Inside the robot's elbow gear, a thin steel cup is screwed to the output by its boss. Design what goes between the screw heads and that boss, to spread their load and to keep two loose-fitting dowels from climbing out.

Measure from the boss's upper face. The boss is 17.8 mm across with a 6 mm bore. Six M3 cap screws, heads 5.5 mm wide and 3 mm high, come through it on a 12 mm circle. The dowels, 2 mm thick on a 14.4 mm circle, end 0.15 mm below the face, midway between screws.

The cup's thin floor starts at the boss's edge, 1.85 mm lower, and flexes as the gear turns, so don't touch it. Stay inside 22 mm diameter, and keep the screw heads' tops under 10 mm. The joint passes 8.3 N m at peak and is greased for life. 300 pieces a year.

Neighbouring screws are only 6 mm apart, so standard 7 mm washers would overlap, and one ring serves all the screws. It is cut whole from 1.5 mm 304 stainless sheet on the laser and tumbled. Nothing needs a machined fit, since the screws place it.

The outside is 18.8 mm. The screw heads reach out to a radius of 8.75 mm, so they bear fully on the ring, and it covers the whole boss. It overhangs the boss by 0.5 mm but stays 1.85 mm above the flexing floor.

The six holes are 3.4 mm on the 12 mm circle, with 1.7 mm of metal outside them and 1.8 mm inside, to a 5 mm centre hole. The sheet between neighbouring holes lies over the dowels and leaves them only 0.15 mm to rise.

With 3 mm heads on top, the stack is 4.5 mm high, less than half of what is allowed.

CAD program (build123d, mm):

```python
"""Flexspline clamp ring."""

import functools
import math
from build123d import *

CLEAR = {2: 2.4, 2.5: 2.9, 3: 3.4, 4: 4.5, 6: 6.6}
BREAK = 0.3


def polar(r, angle, x=0):
    return (x + r * math.cos(math.radians(angle)), r * math.sin(math.radians(angle)))


def ring(d, count, start=0, x=0):
    """A bolt circle."""
    return [polar(d / 2, start + 360 * k / count, x) for k in range(count)]


CUP_BOSS_D = 17.8
CUP_BORE = 6
CLAMP_T = 1.5
CUP_SCREWS = ring(12, 6)
DOWN = (Align.CENTER, Align.CENTER, Align.MAX)


def on(z, spots):
    """Places on a face that looks up."""
    return [Pos(x, y, z) for x, y in spots]


def bored(places, d, depth, lead_in=0):
    with Locations(*places):
        Cylinder(d / 2, depth, align=DOWN, mode=Mode.SUBTRACT)
        if lead_in:
            Cone(d / 2, d / 2 + lead_in, lead_in, align=DOWN, mode=Mode.SUBTRACT)


def half_section(*corners, broken=BREAK):
    """The half section of a turned piece from (diameter, z) corners, its outside corners chamfered."""
    points = [Vector(d / 2, z) for d, z in corners]
    triples = list(zip(points[-1:] + points, points, points[1:] + points[:1]))
    sense = sum(a.cross(b).Z for a, b, _ in triples)
    outside = [b for a, b, c in triples if b.X > 0 and (b - a).cross(c - b).Z * sense > 0 and min((b - a).length, (c - b).length) > 2 * broken]
    with BuildSketch(Plane.XZ) as section:
        Polygon(*(points if sense > 0 else points[::-1]), align=None)
        if broken:
            chamfer([v for v in section.vertices() if any((Vector(v) - b).length < 0.001 for b in outside)], broken)
    return section.sketch


def sleeve(bore, d, low, top, broken=0):
    return half_section((bore, low), (d, low), (d, top), (bore, top), broken=broken)


@functools.cache
def make_flexspline_clamp_ring():
    with BuildPart() as clamp:
        revolve(sleeve(CUP_BORE - 1, CUP_BOSS_D + 1, 0, CLAMP_T), Axis.Z)
        bored(on(CLAMP_T, CUP_SCREWS), CLEAR[3], CLAMP_T)
    return clamp.part


result = make_flexspline_clamp_ring()
```
